- Shuts the encoder end of a hollow robot actuator and holds the fixed tube through which the robot's cables run.
- Datum: the cap's seat on the brake flange, heights to the rear.
- Brake: a 149.96 mm core stands 1 mm into the cap. Three M3×30 screws on a 157 mm circle from 90° go through the cap and a 3 mm flange into threads beyond.
- The encoder reaches +12.6.
- Everything must pass a 164 mm bore when the actuator is fitted.
- Cable tube: 49.94 mm, with a 2 mm flange held by three M2.5×6 screws on a 58 mm circle from 30°. Its other end runs in seals; allow 1 N m of drag.
- Leads leave through rubber grommets made for a 4 mm wall: an 11 mm hole at radius 69 mm, 40°, and an 8 mm hole at radius 48 mm, 140°.
- Dust must stay out. 800 a year.

A shallow round cup does all of this, turned from 6061-T6 and then drilled.

The outside is 163.6 mm, which passes the 164 mm bore. The inside is 150 mm and fits over the brake's core, so the cap, and with it the tube, is centred without a further spigot. The wall between is 6.8 mm thick and takes the three M3 screws along its length.

The floor is 4 mm thick because the grommets are made for that. It also gives the M2.5 tube screws 4 mm of thread, almost nine turns. The cap is 19 mm deep in all, so the floor's inner face lies at 15 mm and clears the encoder by 2.4 mm.

The 11 mm lead hole ends 0.5 mm inside the wall, so its grommet still sits on flat floor. A 50 mm bore in the middle locates the tube with 0.06 mm of play.

CAD program (CadQuery, mm):

```python
"""Rear cap 45. z runs toward the output: the cap's seat on the brake flange lies at z = -65, and its rear face at z = -84. Angles run anticlockwise as seen from the output."""

import math
import cadquery as cq

LEAD = 0.5  # lead-in chamfer
LEAD_ANGLE = 40  # the motor's leads leave the cap here, and the encoder's in the mirrored place
BRAKE_GAP = 0.05
CAP_WALL = 4
CAP_PILOT = 1
GROMMET_HOLE = 8


def polar(radius, angle):
    return radius * math.cos(math.radians(angle)), radius * math.sin(math.radians(angle))


body = 164
stator = 150  # frameless motor
stack = 22
winding = 7
brake = (3, 3.3, 4.1, 17.5)  # thickness of end plate, disc, armature and field core
tube = 50
lead = 6.5  # the motor's lead of four FEP cores
screw_radius = 48  # of the encoder board
cap_depth = 18  # from the back of the brake's core to the cap's rear face; the cap is CAP_PILOT deeper

rear_dia = body - 0.4  # frame, brake and cap behind the pilot
motor_z = -2 * winding - stack
brake_z = motor_z - 2
field_z = brake_z - sum(brake) - 2 * BRAKE_GAP
cap_z = field_z + CAP_PILOT
rear_z = field_z - cap_depth
grommet = math.ceil(lead + 4)  # the cap's hole for the leads of motor and brake
lead_x = (stator - grommet - 1) / 2
lead_points = [polar(lead_x, LEAD_ANGLE), polar(screw_radius, 180 - LEAD_ANGLE)]  # motor and brake, then encoder

pocket = (
    cq.Workplane("XY", origin=(0, 0, rear_z + CAP_WALL))
    .circle(stator / 2)
    .extrude(cap_z - rear_z)
)

cap = (
    cq.Workplane("XY", origin=(0, 0, rear_z))
    .circle(rear_dia / 2)
    .circle(tube / 2)
    .extrude(cap_z - rear_z)
    .cut(pocket)
    .faces("<Z").edges().chamfer(LEAD)
    .faces(">Z").edges().chamfer(0.3)
)

# screws of the rear ring, then of the tube
cap = (
    cap.polarArray(157 / 2, 90, 360, 3).circle(3.4 / 2).cutBlind(cap_z - rear_z)
    .polarArray((tube + 8) / 2, 30, 360, 3).circle(2.5 / 2).cutBlind(CAP_WALL)
)

for at, dia in zip(lead_points, (grommet, GROMMET_HOLE)):
    cap = cap.pushPoints([at]).circle(dia / 2).cutBlind(CAP_WALL)

result = cap
```
